- Holds the ends of two toothed belts on the back of a curved aluminium arc. The belts pull the arc round.
- The arc's back has a radius of 765 mm. Datum: the middle of the joint.
- Belts: T10, 32 mm wide, side by side with middles 20 mm to each side; teeth 2.5 mm high pointing at the arc, backs 2 mm thick.
- A second piece presses on the belts' backs from outside.
- The arc has six M6 threads, 2° to each side along the arc and at 0 and ±42 mm across.
- Pull: 710 N steady, 1,820 N peak. One belt must hold it all if the other breaks.
- Two per machine, 600 a year.

Friction on a smooth surface can't be trusted with a load over a patient, so the teeth themselves must be caught. A steel strip 2.5 mm thick, just the height of a tooth, is laser-cut into a ladder and rolled to the arc.

Each belt gets nine slots, 5.4 mm long at a 10 mm pitch, with 4.6 mm rungs between them. If one belt takes the peak, the rungs see 1,820 / (9 × 32 × 2.5) = 2.5 MPa.

Slots 32 mm wide would leave the teeth no play, and a belt may come 0.5 mm wider than its nominal width, and then wouldn't go in. So each slot is 33 mm wide, which leaves the widest belt 0.5 mm. The extra 1 mm is on the slot's outer side, so that the web between the belts loses nothing.

The comb is 100 mm wide and about 94 mm long. That leaves 13 mm beside the slots for the outer screws, whose 6.6 mm holes stay 1.7 mm clear of the slots. The web between the belts is only 8 mm wide, and the 6.6 mm holes leave 0.7 mm on each side there. It is the comb's thinnest place, and nothing presses on it: the outer piece stands on the belts' backs, 2 mm above the web, so only the rungs beside it hold it down on the arc.

The model, in FreeCAD:

```python
"""Belt comb. The origin is the arc's centre, not the joint: the joint's middle lies on the arc's back at x = -765, y = 455, z = 0.
There -x points out of the arc, y runs across it and z along it."""

import math
import FreeCAD as App
import Part
from FreeCAD import Vector

CLEARANCE = {6: 6.6}

ARC_OUT = 765
ARC_NEAR = 400
ARC_FAR = 510
ARC_Y = (ARC_NEAR + ARC_FAR) / 2
ARC_PITCH = 10
BELT_WIDE = 32
BELT_HIGH = 4.5
BELT_BACK = 2
CORD_R = ARC_OUT + 3.4
BELT_YS = (-20, 20)  # from the arc's middle; the clamps' middle screws pass between them


def on_arc(radius, degrees, y):
    """A point on the arc; the angle runs up from -x."""
    a = math.radians(degrees)
    return Vector(-radius * math.cos(a), y, radius * math.sin(a))


def swept(r0, r1, y0, y1, first, last):
    """A rectangular section, r0 to r1 and y0 to y1, turned along the arc between two angles."""
    corners = [on_arc(r, first, y) for r, y in ((r1, y0), (r0, y0), (r0, y1), (r1, y1))]
    face = Part.Face(Part.makePolygon(corners + corners[:1]))
    return face.revolve(Vector(0, 0, 0), Vector(0, 1, 0), last - first)


CLAMP_WIDE = 100
CLAMP_TEETH = 9
RUNG = 4.6
SLOT_PLAY = 1  # for belts that come wide; it lies on each slot's outer side, and spares the web between the belts
TOOTH_ANGLE, COMB_T = math.degrees(ARC_PITCH / CORD_R), BELT_HIGH - BELT_BACK
TEETH = [(k - (CLAMP_TEETH - 1) / 2) * TOOTH_ANGLE for k in range(CLAMP_TEETH)]
COMB_SLOT = math.degrees((ARC_PITCH - RUNG) / CORD_R)
CLAMP_HALF = TEETH[-1] + TOOTH_ANGLE - COMB_SLOT / 2
CLAMP_BOLTS = [(a, ARC_Y + y) for a in (-2, 2) for y in (-42, 0, 42)]  # they pass the outer piece and the comb, and end in the arc's threads


def make_belt_comb():
    comb = swept(ARC_OUT, ARC_OUT + COMB_T, ARC_Y - CLAMP_WIDE / 2, ARC_Y + CLAMP_WIDE / 2, -CLAMP_HALF, CLAMP_HALF)
    cuts = []
    for y in BELT_YS:
        middle, half_wide = ARC_Y + y + math.copysign(SLOT_PLAY / 2, y), (BELT_WIDE + SLOT_PLAY) / 2
        for a in TEETH:
            cuts.append(swept(ARC_OUT - 1, ARC_OUT + 9, middle - half_wide, middle + half_wide, a - COMB_SLOT / 2, a + COMB_SLOT / 2))
    for a, y in CLAMP_BOLTS:
        cuts.append(Part.makeCylinder(CLEARANCE[6] / 2, COMB_T + 2, on_arc(ARC_OUT - 1, a, y), on_arc(1, a, 0)))
    return comb.cut(cuts)


result = make_belt_comb()
Part.show(result)
```
